Loose motor leads share a robot's elbow with a tube that turns at 2,750 rpm. Keep them apart. Positions x run forward along the tube's axis.

- Turning tube: 58 mm across to x = 175, then a flange of 74 mm. Screw heads stand behind the flange from x = 172, out to 36.3 mm radius.
- Reducer, fixed: its rear face is at x = 187.
- Motor beside the tube: its side is 38.5 mm from the axis up to x = 150, then 46.9 mm up to x = 174.
- Mounting plate: face at x = 56, two M4 threads 48 mm from the axis, opposite each other and clear of the motor.
- A ball bearing, 72 mm outside, lies flush in that plate. Its outer ring must be kept from coming out. Its inner ring turns with the tube and reaches 30.2 mm radius.
- Cables lean on the piece; there is no other load. Dry, up to about 80 °C.
- 600 a year.

The gap between tube and motor is 9.5 mm, and wall and air on both sides must share it. A thin stepped sleeve with lugs would waste most of a solid bar, so I mould it in PA6-GF30, which is stiff at 2 mm. At 80 °C it keeps about half its stiffness, and that is ample for leaning cables: 10 N on the sleeve's open end moves its edge by a few tenths of a millimetre, as the thin wall goes oval and the foot gives, and the flange is 3 mm away.

Inside, the sleeve starts at 31 mm radius, 2 mm off the tube, and opens with 1° of draft to 32.9 mm at x = 162. Outside that is 34.9 mm, so the motor has 3.6 mm. Past the motor's square body it steps out to 40 mm by x = 168, over screw heads and flange. It ends at x = 186, 1 mm short of the reducer.

The foot is a disc of 72 mm, 3 mm thick, which lies on the bearing's outer ring and holds it in. Two lugs take the screws. The mould parts through the lugs; one slide forms the bore, the other the foot and its holes.

The part in OpenSCAD (millimetres):

```openscad
// J4 shroud. Keeps the leads in the barrel off the drive tube; its foot keeps the tube's bearing in. It is moulded, parted through its two lugs. The tube's axis is z here: z is the brief's x.

$fn = 180;
eps = 0.01;

CLEAR_4 = 4.5;  // ISO 273, medium

J4_INPUT_X = 180;
BARREL_REAR = 56;
SHROUD_LUG_R = 48;
// inside; it steps out past the J4 motor, over the drive tube's flange and screws
SHROUD_R = [31, 40];
SHROUD_WALL = 2;
SHROUD_STEP = [162, 168];
SHROUD_FOOT = [36, 3];
SHROUD_END = J4_INPUT_X + 6;
SHROUD_DRAFT = tan(1);

small = SHROUD_R[0];
large = SHROUD_R[1];
start = SHROUD_STEP[0];
end = SHROUD_STEP[1];
t = SHROUD_WALL;
top = BARREL_REAR + SHROUD_FOOT[1];
waist = small + SHROUD_DRAFT * (start - BARREL_REAR);
mouth = large + SHROUD_DRAFT * (SHROUD_END - end);

// The arc of radius r that rounds the corner p between a and b.
function bend(a, p, b, r, n = 12) =
    let (
        way_in = (p - a) / norm(p - a),
        way_out = (b - p) / norm(b - p),
        turn = atan2(cross(way_in, way_out), way_in * way_out),
        centre = p + (way_out - way_in) / norm(way_out - way_in) * r / cos(turn / 2),
        first = atan2(way_in[1], way_in[0]) - sign(turn) * 90
    )
    [for (k = [0:n]) centre + r * [cos(first + turn * k / n), sin(first + turn * k / n)]];

// A polygon through corners [u, v, radius]; radius 0 is sharp.
module outline(corners) {
    count = len(corners);
    points = [for (c = corners) [c[0], c[1]]];
    polygon([
        for (k = [0:count - 1])
            each corners[k][2] > 0
                ? bend(points[(k + count - 1) % count], points[k], points[(k + 1) % count], corners[k][2])
                : [points[k]]
    ]);
}

module lugs() {
    difference() {
        translate([0, 0, BARREL_REAR])
            linear_extrude(SHROUD_FOOT[1])
                difference() {
                    hull() {
                        circle(small + 1);
                        for (side = [-1, 1])
                            translate([side * SHROUD_LUG_R, 0]) circle(6);
                    }
                    for (side = [-1, 1])
                        translate([side * SHROUD_LUG_R, 0]) circle(d = CLEAR_4);
                    circle(d = 2 * small + t);
                }

        // draft on the lugs
        translate([-60, 0, 0])
            rotate([90, 0, 90])
                linear_extrude(120)
                    polygon([
                        [-40, top - 40 * SHROUD_DRAFT],
                        [0, top],
                        [40, top - 40 * SHROUD_DRAFT],
                        [0, top + 5]
                    ]);
    }
}

module shell() {
    rotate_extrude()
        outline([
            [small, BARREL_REAR, 0],
            [SHROUD_FOOT[0], BARREL_REAR, 0],
            [SHROUD_FOOT[0], top, 0],
            [small + t, top + 1, 0],
            [waist + t, start - 1, 2],
            [large + t, end - 1, 2],
            [mouth + t, SHROUD_END, 0],
            [mouth, SHROUD_END, 0],
            [large, end, 1],
            [waist, start, 2]
        ]);
}

union() {
    lugs();
    shell();
}
```
